This fixed internal gear belongs to the output stage of a robot joint's planetary gearbox. Its planets have 24 teeth, module 0.5, 20 degree pressure angle and profile shift -0.35. They are 7 mm wide and run round a 12-tooth sun with their centres on a 9 mm radius. The gear sits in an aluminium cover, in a bore of 34.5 mm that is 7.8 mm deep and ends on a ledge 31.2 mm inside. The planets' rear faces are level with that ledge. In front of the gear turns the output carrier, 32.4 mm across, with its rear face 7.1 mm from the ledge. At peak the joint gives 20 N m, of which 5/6 reacts on this gear. The cover warms in use and the gears run in grease. The yearly number is 600.

The ring must carry 20 × 5/6 = 16.7 N m, or about 370 N at each planet, and must not slip when the aluminium round it grows. I make it from 42CrMo4: turned and knurled, broached, then hardened.

Sun and planets fix 12 + 2 × 24 = 60 teeth. The tips lie on 29.1 mm and the roots on 30.9 mm, just inside the ledge's 31.2 mm, so the ledge supports the rim without covering a tooth. The teeth run right through, so a broach can cut them. About 1.8 mm of steel is left behind the roots.

The width is 6.8 mm, which nearly covers the planets and stays below the bore's mouth and 0.3 mm clear of the carrier. Outside, the ring is 0.03 mm larger than its bore in diameter. The rear part is ground after hardening and centres it as it goes in. The front 2.5 mm is knurled and bites into the cover, which keeps the ring from turning when heat loosens the press fit.

CAD program (build123d, mm):

```python
"""Ring gear. z points out of the cover's bore, whose ledge lies at z = -9.1. The knurl is drawn plain."""

import math
from typing import NamedTuple
from build123d import *

LEAD = 0.3  # lead-in on seats and spigots


class Stage(NamedTuple):
    """A sun drives three planets round a fixed ring. Sizes: the module, and the ring's tip radius, outside radius, faces and knurled width."""

    sun: int
    planet: int
    m: float
    ring_tip_r: float
    ring_r: float
    ring_z: tuple
    knurl: float  # on the ring's front end; it keeps the ring from turning when the cover is hot

    @property
    def ring(self):
        return self.sun + 2 * self.planet

    @property
    def ratio(self):
        return 1 + self.ring / self.sun

    @property
    def orbit(self):
        return self.m * (self.sun + self.planet) / 2


SECOND = Stage(12, 24, 0.5, 14.55, 17.25, (-2.3, -9.1), 2.5)
GEAR_SHIFT = 0.35
PRESSURE_ANGLE = 20
RING_BACKLASH = 0.015  # the ring closes in as it is pressed home; with the other gears and the planets' bearings, the joint has 16 arcmin of play
RING_PRESS = 0.015


def polar(r, angle):
    return r * math.cos(math.radians(angle)), r * math.sin(math.radians(angle))


def spread(count, start=0):
    return [start + 360 / count * k for k in range(count)]


def outline(points, plane=Plane.XY):
    """A closed outline; a third number rounds that corner."""
    with BuildSketch(plane) as sketch:
        area = sum(a[0] * b[1] - b[0] * a[1] for a, b in zip(points, points[1:] + points[:1]))
        Polygon(*[p[:2] for p in (points if area > 0 else points[::-1])], align=None)
        for x, y, *r in points:
            if r:
                fillet(sketch.vertices().sort_by_distance((x, y, 0))[0], r[0])
    return sketch.sketch


def turn(profile):
    """Revolves a half section (r, z) about z."""
    revolve(outline(profile, Plane.XZ), Axis.Z)


def flank(m, teeth, shift, thicker, radii):
    """Half a tooth's angle at each radius of an involute gear."""
    pressure = math.radians(PRESSURE_ANGLE)
    involute = lambda a: math.tan(a) - a
    base = m * teeth / 2 * math.cos(pressure)
    half = (math.pi / 2 + 2 * shift * math.tan(pressure) + thicker / m) / teeth + involute(pressure)
    return [(r, math.degrees(half - involute(math.acos(min(base / r, 1))))) for r in radii]


def tooth_points(m, teeth, shift, thicker, root, tip):
    """Each tooth as points up one flank and down the other; the first tooth stands on +x."""
    start = max(root, m * teeth / 2 * math.cos(math.radians(PRESSURE_ANGLE)))
    side = flank(m, teeth, shift, thicker, [root, *(start + (tip - start) * f for f in (0.12, 0.35, 0.67, 1))])
    return [[polar(r, a - half) for r, half in side] + [polar(r, a + half) for r, half in side[::-1]] for a in spread(teeth)]


def ring_gaps(stage):
    """The outline of a ring gear's inner teeth; the first gap lies on +x."""
    gaps = tooth_points(stage.m, stage.ring, -GEAR_SHIFT, RING_BACKLASH, stage.ring_tip_r, stage.m * (stage.ring / 2 - GEAR_SHIFT + 1.25))
    return [gap[i] for gap in gaps for i in (0, 2, 3, 4, 5, 6, 7, 9)]


stage = SECOND

(front, back), r = stage.ring_z, stage.ring_r + RING_PRESS
with BuildPart() as part:
    turn([(0, back), (r - LEAD, back), (r, back + 2 * LEAD), (r, front), (0, front)])
    extrude(outline(ring_gaps(stage), Plane.XY.offset(back)), front - back, mode=Mode.SUBTRACT)

result = part.part
```
